The sliding jaw of a machine vise has to press work forward without rising. Datum: middle of its front face, on the ways; x rearwards, z up.

- Ways: 195 wide overall, with a 74 mm gap that guides the jaw. 150 mm of way is left behind the datum at full opening.
- A hook on the drive nut comes up through the gap: 40 wide, top at z 36, rear face at x 100. Its front face leans forward 30° from upright through x 48, z 18.
- A hardened half ball, 19.9 across, lies with its flat on that face, centred there. It pushes the jaw forward and down.
- On opening, an M12x35 set screw, locked by an M12x12, must meet the hook's back at z 16.
- Front plate: 200 x 66 x 22, M12 screws at y ±64, z 33.2, 18 mm deep. The rear face must take the same plate, at the same y and z.
- Load: 31 kN on the plate, up to z 50.
- The jaw must lift off for cleaning. 1,500 a year.

Length keeps this jaw down. The half ball presses down with at least 0.43 of the forward force at a friction of 0.12. With the load at 50 mm, the ways' reaction lies 48 + 32/0.43 = 122 mm back. I make the jaw 148 mm long.

The rooms inside suit a cored sand casting in ductile iron, open below. The cup is a 20 mm sphere in a sloping lug, 8 mm deep, with a small grease well and over 36 mm of iron ahead of it. No cutter reaches it, so the core forms it and a ball point grinds it.

The hook's room is 68 mm long at its mouth. The hook's top is 62 mm long, so with the set screws backed out the jaw slides 19 mm forward and lifts off.

Two tongues, 6 mm deep, run in the gap with 0.1 mm play. The rear wall is 27 mm thick and holds both set screws. Side hollows save over 1.5 kg.

The part in CadQuery (millimetres):

```python
"""Movable jaw."""

from math import cos, radians, sin, tan
import cadquery as cq

CAST_R = 3
COARSE = {6: 1, 8: 1.25, 12: 1.75, 16: 2, 20: 2.5}  # ISO 261 pitches
TAP_DRILL = {6: 5, 8: 6.8, 12: 10.2, 16: 14}
BED_W = 195
GAP_W = 74
PLATE_H = 66
PLATE_LIFT = 0.2
PLATE_SCREW = 12
PLATE_SCREW_Y = 64
PLATE_THREAD = 21
PLATE_SCREW_Z = PLATE_LIFT + PLATE_H / 2
JAW_H = 52
MOVABLE_L = 148
EDGE = 0.5
TONGUE_IN, TONGUE_H, TONGUE_PLAY = 24, 6, 0.1
HOLLOW_FROM, HOLLOW_TO, HOLLOW_H, HOLLOW_Y, HOLLOW_W, HOOK_ROOM_TO = 34, 114, 41, 63, 36, 121
ADJUSTER, ADJUSTER_Z = 12, 16
RAMP, BALL_D, BALL_X, BALL_Z, LUG_GAP, LUG_TIP = 30, 20, 48, 18, 2, 53  # pull-down wedge
WELL_D = 5  # grease well in the bottom of the cup
SIDES = (-1, 1)


def block(x0, x1, width, z0, z1):
    """A box that is centred across the vise."""
    return cq.Workplane(origin=((x0 + x1) / 2, 0, z0)).box(x1 - x0, width, z1 - z0, centered=(True, True, False))


def tapped_hole(body, plane, points, d, depth):
    """A blind thread with a chamfered mouth; the tap drill goes three pitches deeper."""
    start = cq.Workplane(plane)
    body = body.copyWorkplane(start).pushPoints(points).cskHole(d, d + 2 * EDGE, 90, depth)
    return body.copyWorkplane(start).pushPoints(points).hole(TAP_DRILL[d], depth + 3 * COARSE[d])


def plate_holes(body, length):
    """Both end faces of a jaw take a plate."""
    points = [(s * PLATE_SCREW_Y, 0) for s in SIDES]
    for x, way in ((0, -1), (length, 1)):
        plane = cq.Plane(origin=(x, 0, PLATE_SCREW_Z), xDir=(0, 1, 0), normal=(way, 0, 0))
        body = tapped_hole(body, plane, points, PLATE_SCREW, PLATE_THREAD)
    return body


def lug_x(z):
    """Where the movable jaw's lug lies at height z above the rails."""
    return BALL_X - LUG_GAP / cos(radians(RAMP)) - (z - BALL_Z) * tan(radians(RAMP))


def jaw_hollows(bottom):
    """The movable jaw's cored rooms: one for the hook, behind the sloping lug with the half ball's cup, and one at each side."""
    tip = BALL_Z - (LUG_TIP - lug_x(BALL_Z)) / tan(radians(RAMP))
    hook_room = (
        cq.Workplane("XZ")
        .polyline([(LUG_TIP, bottom), (HOOK_ROOM_TO, bottom), (HOOK_ROOM_TO, HOLLOW_H), (lug_x(HOLLOW_H), HOLLOW_H), (LUG_TIP, tip)])
        .close()
        .extrude(TONGUE_IN, both=True)
        .edges("not <Z")
        .filter(lambda e: abs(e.Center().z - tip) > 0.01)
        .fillet(CAST_R)
    )
    side_rooms = (
        cq.Workplane(origin=((HOLLOW_FROM + HOLLOW_TO) / 2, 0, bottom))
        .pushPoints([(0, s * HOLLOW_Y) for s in SIDES])
        .box(HOLLOW_TO - HOLLOW_FROM, HOLLOW_W, HOLLOW_H - bottom, centered=(True, True, False))
        .edges("not <Z")
        .fillet(CAST_R)
    )
    slope = radians(RAMP)
    ball = cq.Workplane(cq.Plane(origin=(BALL_X, 0, BALL_Z), xDir=(sin(slope), 0, -cos(slope)), normal=(cos(slope), 0, sin(slope))))
    cup = ball.sphere(BALL_D / 2)
    well = ball.workplane(offset=-BALL_D / 2).sphere(WELL_D / 2)
    return hook_room.union(cup).union(well).union(side_rooms)


part = (
    block(0, MOVABLE_L, BED_W, 0, JAW_H)
    .faces(">Z")
    .edges()
    .chamfer(EDGE)
    .union(block(0, MOVABLE_L, GAP_W - TONGUE_PLAY, -TONGUE_H, 0))
    .cut(block(0, MOVABLE_L, 2 * TONGUE_IN, -TONGUE_H, 0))
    .cut(jaw_hollows(-TONGUE_H))
)
part = plate_holes(part, MOVABLE_L)
part = part.copyWorkplane(cq.Workplane("YZ", origin=(MOVABLE_L, 0, ADJUSTER_Z))).cskHole(
    ADJUSTER, ADJUSTER + 2 * EDGE, 90, MOVABLE_L - HOOK_ROOM_TO + 1
)

result = part
```
